Needed: the catch on a lid's front wall that a sliding bolt holds down. Heights are from the plane where lid and body meet, depths outward from the wall's inner face, x from the middle of the lock's slot.

The wall is 12 mm plywood, and its rim lies 0.5 mm above the joint plane under a covering. Nothing may stand below that plane except what enters the lock. The slot is 12.4 mm long, x = -6.2 to 6.2, and spans depths 0 to 3.4 mm. Its outer edge is bevelled at 45 degrees: at the joint plane the slot reaches out to 4.9 mm, and 1.5 mm down it has narrowed to 3.4 mm. Below it there is room down to 12 mm.

The bolt comes from the left. It fills depths 0.2 to 3.2 mm and heights from 1.5 to 5.5 mm below the joint. Its tip stands at x = -6.2 when open and x = -2.2 when locked.

A pull on the lid puts 52 N on the catch, a jerk 100 N. The lid swings down on rear hinges, so entry must be forgiving. We build 3,000 boxes a year, one catch in each.

One bent piece can be both fixing plate and hook, so I cut it by laser from 2 mm brass C260, bend it once and tumble it.

The plate is 30 x 9 mm, let 1.5 mm into the wood so that it ends flush with the joint plane. Two countersunk holes, 19 mm apart, take 2.5 mm wood screws. The hook is 6 mm wide and turns down on an inside radius of 1.6 mm, with reliefs beside it so that the plate stays flat.

It hangs at depths 0.7 to 2.7 mm, inside the bolt's thickness, with 0.7 mm of room all round in the slot. Its toe reaches 5 mm toward the bolt. The toe's upper face lies 6 mm down, 0.5 mm under the bolt, and the bolt covers 3.3 mm of it. The lower corners are rounded by 1.2 mm for entry.

The weakest place is the 4.4 mm strip of plate behind the reliefs: in a jerk, 83 N at the nearer screw x 6.5 mm / 2.9 mm³ = about 185 MPa in bending, plus some twist. That calls for half-hard sheet.

CAD program (CadQuery, mm):

```python
"""Strike, as it sits in the shut lid, with the joint plane at z = 0.

The origin is the middle of the plate: 2.5 mm to the right of the slot's middle and 5.2 mm deep in the wall. y runs toward the inside of the box, against the depths.
"""

import cadquery as cq

SKIN = 0.5  # imitation leather and cloth
LONG_CLEAR = 2.8
LONG_HEAD = 5
KEY_DROP = 8.5
BOLT_LOW = 3
HOOK_W = 6
HOOK_TOE = 5
HOOK_L = 9
HOOK_PLAY = 0.7
HOOK_BEND = 1.6
HOOK_THROAT = KEY_DROP - BOLT_LOW + SKIN
STRIKE_L, STRIKE_W, STRIKE_T, STRIKE_PITCH, STRIKE_IN = 30, 9, 2, 19, 5.2  # its middle lies STRIKE_IN from the wall's inner face
STRIKE_BEND_Y = STRIKE_IN - HOOK_PLAY - STRIKE_T - HOOK_BEND


def strike_plate():
    plate = cq.Workplane("XY").box(STRIKE_L, STRIKE_W, STRIKE_T, centered=(True, True, False)).edges("|Z").fillet(1.5)
    # reliefs beside the hook
    start = cq.Workplane("XY", origin=(0, STRIKE_BEND_Y - 1, 0))
    relief = start.box(HOOK_W + 2 * STRIKE_T, STRIKE_W, STRIKE_T, centered=(True, False, False)).edges("|Z").fillet(0.9)
    tongue = start.box(HOOK_W, 1, STRIKE_T, centered=(True, False, False))
    return plate.cut(relief).union(tongue)


def hook():
    """The strike's hook, from the end of its bend down to the toe that catches under the bolt."""
    stem, toe = HOOK_W / 2, -HOOK_W / 2 - HOOK_TOE
    return (
        cq.Workplane("XZ", origin=(0, STRIKE_BEND_Y + HOOK_BEND, 0))
        .polyline([(stem, -HOOK_BEND), (-stem, -HOOK_BEND), (-stem, -HOOK_THROAT), (toe, -HOOK_THROAT), (toe, -HOOK_L), (stem, -HOOK_L)])
        .close()
        .extrude(-STRIKE_T)
        .edges("|Y and <Z")
        .fillet(1.2)
    )


def bend():
    centre = cq.Workplane("YZ", origin=(0, STRIKE_BEND_Y, -HOOK_BEND))
    ring = centre.circle(HOOK_BEND + STRIKE_T).circle(HOOK_BEND).extrude(HOOK_W / 2, both=True)
    quarter = centre.rect(5, 5, centered=False).extrude(HOOK_W / 2, both=True)
    return ring.intersect(quarter)


strike = (
    strike_plate()
    .faces("<Z")
    .workplane(origin=(0, 0, 0))
    .rarray(STRIKE_PITCH, 1, 2, 1)
    .cskHole(LONG_CLEAR, LONG_HEAD, 90)
    .union(bend())
    .union(hook())
)

result = strike
```
